In this upright injection moulding barrel, a 26 mm screw turns, melts plastic at up to 270 °C and pushes it down at up to 1,829 bar, which reaches 175 mm above the barrel's lower end. Measured up from that end, an end cap has an M40 x 2 thread up to 18 mm and presses on a flat face at 22 mm with 188 kN; four band heaters of 60 mm bore sit between 2 and 382 mm, with 10 mm probes let in 10 mm deep from behind at 92 and 292 mm; a water-cooled carriage has a 66 mm bore from 383 to 416 mm, then a 70 mm bore up to 468 mm with a 1.5 mm chamfer at its mouth, and four M10 threads on a 94 mm circle on top; pellets arrive at 429 mm down a 24 mm path leaning 38° forward. On top sit a flat chute foot and a sleeve with a 40 x 4 mm collar; the nozzle pushes up with 21 kN; 300 a year.

Melt pressure sets the wall. With 60 mm outside, the hoop stress at the bore is 183 x (30² + 13²) / (30² - 13²) = 268 MPa. The melt also squeezes the bore with 183 MPa, and the combined stress is √3 x 183 x 30² / (30² - 13²) = 390 MPa. The steel yields at about 670 MPa cold and 550 MPa at 270 °C, so the full wall holds. The probe wells are 10 mm deep and leave 7 mm; a barrel that thin all round would see √3 x 183 x 20² / (20² - 13²) = 549 MPa and be about to yield when hot. The wells therefore rely on the thicker steel round them, which this sum doesn't prove. Each barrel still needs a pressure test.

It is turned from 41CrAlMo7, gun-drilled, nitrided and honed. Nitriding gives a hard bore against the screw without a quench that would bend it. In a sharp inner corner of the thread relief at 22 mm, the cap's 188 kN and every shot could start a crack. The corner therefore has a 1 mm radius; the end cap clears it.

A 128 mm flange, 18 mm thick, rests on the carriage. Injection presses it down there, and the screws hold it against the nozzle's 21 kN.

Between heaters and carriage seat the outside narrows to 48 mm. That cuts the steel that conducts heat from 2,296 to 1,279 mm², and pellets stay loose in the throat. The slanted feed hole runs through the cooled seat and out of the flange's top.

The part in CadQuery (millimetres):

```python
"""Barrel."""

import math
import cadquery as cq

PLAY = 0.06
HARD_R = 1  # at the flange's root and in the thread relief's inner corner
CLEAR = {4: 4.5, 5: 5.5, 6: 6.6, 8: 9, 10: 11, 12: 13.5, 16: 17.5, 20: 22}  # ISO 273


def sin(angle):
    return math.sin(math.radians(angle))


def cos(angle):
    return math.cos(math.radians(angle))


CARRIAGE_Z = 1568
CARRIAGE_T = 50
CARRIAGE_TOP = CARRIAGE_Z + CARRIAGE_T
BARREL_SEAT = 70
BARREL_Z, BARREL_D, BARREL_FLANGE_D, BARREL_FLANGE_T = 1150, 60, 128, 18
BARREL_SCREWS = (94 / 2, 45, 360, 4)
BARREL_TOP, BARREL_WAIST = CARRIAGE_TOP + BARREL_FLANGE_T, 48  # the waist keeps the bands' heat from the throat
HEATERS = [1152 + 100 * k for k in range(4)]
HEATER_L = 80
PROBE_WELLS = [(0, z + HEATER_L + 10 - BARREL_Z) for z in HEATERS[::2]]  # between the two bands of each zone
FEED_Z, FEED_D, FEED_L, FEED_TILT = 1579, 24, 90, 38
FEED_WAY = (0, -sin(FEED_TILT), cos(FEED_TILT))
SLEEVE_COLLAR = (40, 4)
END_CAP_T = 22
CAP_SOCKET = (40, 2, 18, 0)
SCREW_D = 26

length, flange, base = BARREL_TOP - BARREL_Z, CARRIAGE_TOP - BARREL_Z, CARRIAGE_Z - BARREL_Z
seat, (thread, _, end, _), (recess, depth) = BARREL_SEAT - PLAY, CAP_SOCKET, SLEEVE_COLLAR

# corners (diameter, z)
profile = [
    (thread + 1, 0), (BARREL_D - 2, 0), (BARREL_D, 1), (BARREL_D, base - 34),
    (BARREL_WAIST, base - 24), (BARREL_WAIST, base - 13), (BARREL_D, base - 3), (BARREL_D, base),
    (seat - 2, base), (seat, base + 1), (seat, flange),
    (BARREL_FLANGE_D, flange), (BARREL_FLANGE_D, length - 1), (BARREL_FLANGE_D - 2, length),
    (recess, length), (recess, length - depth), (SCREW_D + 1, length - depth), (SCREW_D, length - depth - 2),
    (SCREW_D, END_CAP_T), (thread + 0.5, END_CAP_T), (thread + 0.5, end), (thread, end), (thread, 0.5),
]
barrel = (
    cq.Workplane("XZ")
    .polyline([(d / 2, z) for d, z in profile])
    .close()
    .revolve(360, (0, 0, 0), (0, 1, 0))
)
barrel = (
    barrel.edges("%CIRCLE")
    .filter(lambda e: (abs(e.Center().z - flange) < 0.01 and e.radius() < BARREL_SEAT / 2)
            or (abs(e.Center().z - END_CAP_T) < 0.01 and e.radius() > thread / 2))
    .fillet(HARD_R)
)

feed = (
    cq.Workplane(cq.Plane((0, 0, FEED_Z - BARREL_Z), (1, 0, 0), FEED_WAY))
    .circle(FEED_D / 2)
    .extrude(FEED_L)
)
screws = (
    cq.Workplane("XY", origin=(0, 0, length))
    .polarArray(*BARREL_SCREWS)
    .circle(CLEAR[10] / 2)
    .extrude(-BARREL_FLANGE_T)
)
wells = (
    cq.Workplane("XZ", origin=(0, BARREL_D / 2, 0))
    .pushPoints(PROBE_WELLS)
    .circle(10 / 2)
    .extrude(10)
)

result = barrel.cut(feed).cut(screws).cut(wells)
```
